An operator slides a magnet carriage along a vacuum tube, 38.1 across, to move a wafer inside. I need its main shell, held in the bare hand; 12 a year, room temperature, taken off for bakes.

Measure from the front face, which stops against a collar on the tube, 60 across. Two ring magnets and a steel ring between them, all 60 outside and 40 inside, 38 long together, start at 21. The magnets repel each other. A cap closes the rear: spigot 60.1 across and 13.8 long, four M4 screws at 45° on a 69 circle, entering by 7.5. The stack should have 0.2 end play. A plastic sleeve, 45.08 outside and 18.5 long, presses into the front and runs on the tube.

A lid passes 60 above the tube's axis. The hand normally pushes with 20 N; the magnets let go at about 130.

The shell holds magnets and sleeve in line, so every bore is turned from the rear in one setting. Aluminium 6061 leaves the magnets' field alone; black anodising gives the hand a hard surface.

It is 73 long: 21 to the stack, 38 of magnets, 0.2 play and 13.8 for the cap's spigot. The main bore is 60.2. A 45 mm bore ahead of it takes the sleeve and ends 2 from the front, at a lip that keeps the sleeve in. The lip's 39.5 hole clears the tube by 0.7. The sleeve ends 0.5 short of the magnets, so they sit on metal.

The outside is 80. That leaves a 9.9 wall, which the M4 threads need: on their 69 circle, 2.4 remains inside them and 3.5 outside. It also stays well below the passing lid. The front edge is rounded to 2 for the hand, and the flat face inside it meets the collar.

CAD program (FreeCAD, mm):

```python
"""Carriage housing."""

import math

import FreeCAD as App
import Part
from FreeCAD import Vector

PITCH = {2: 0.4, 3: 0.5, 4: 0.7, 5: 0.8, 6: 1, 8: 1.25}
CORE = {2: 1.6, 3: 2.5, 4: 3.3, 5: 4.2, 6: 5, 8: 6.8}
THREAD_PAST, CORE_PAST = 1.5, 3.5  # pitches that a blind thread and its core hole run past the screw
CARRIAGE_D, CARRIAGE_L, CARRIAGE_EDGE = 80, 80, 2
MAGNET_D = 60
MAGNET_L = 15
POLE_L, MAGNET_PLAY = 8, 0.2
STACK_L = 2 * MAGNET_L + POLE_L
END_WALL = (CARRIAGE_L - STACK_L) / 2
SLEEVE_D = 45
LIP_BORE, LIP_T = 39.5, 2
COVER_T = 7
COVER_CIRCLE = 69
COVER_SCREW_GRIP = 7.5
HOUSING_L = CARRIAGE_L - COVER_T


def circle_of(diameter, count, start=0, z=0):
    angles = [math.radians(start + 360 * k / count) for k in range(count)]
    return [Vector(diameter / 2 * math.cos(a), diameter / 2 * math.sin(a), z) for a in angles]


COVER_SCREWS = circle_of(COVER_CIRCLE, 4, 45, HOUSING_L)


def drill(diameter, depth, top):
    return Part.makeCylinder(diameter / 2, depth, top - Vector(0, 0, depth))


def tap(size, grip, top):
    """A blind tapped hole for a screw that enters by grip; the core hole runs on past the thread."""
    thread = drill(size, grip + THREAD_PAST * PITCH[size], top)
    core = drill(CORE[size], grip + CORE_PAST * PITCH[size], top)
    return thread.fuse(core)


housing = Part.makeCylinder(CARRIAGE_D / 2, HOUSING_L)
bottom_edges = [e for e in housing.Edges if abs(e.CenterOfMass.z) < 1e-4]
housing = housing.makeFillet(CARRIAGE_EDGE, bottom_edges)

top = Vector(0, 0, HOUSING_L)
housing = housing.cut(drill(MAGNET_D + MAGNET_PLAY, HOUSING_L - END_WALL, top))
housing = housing.cut(drill(SLEEVE_D, HOUSING_L - LIP_T, top))
housing = housing.cut(drill(LIP_BORE, HOUSING_L, top))
for screw in COVER_SCREWS:
    housing = housing.cut(tap(4, COVER_SCREW_GRIP, screw))

result = housing.removeSplitter()
Part.show(result)
```
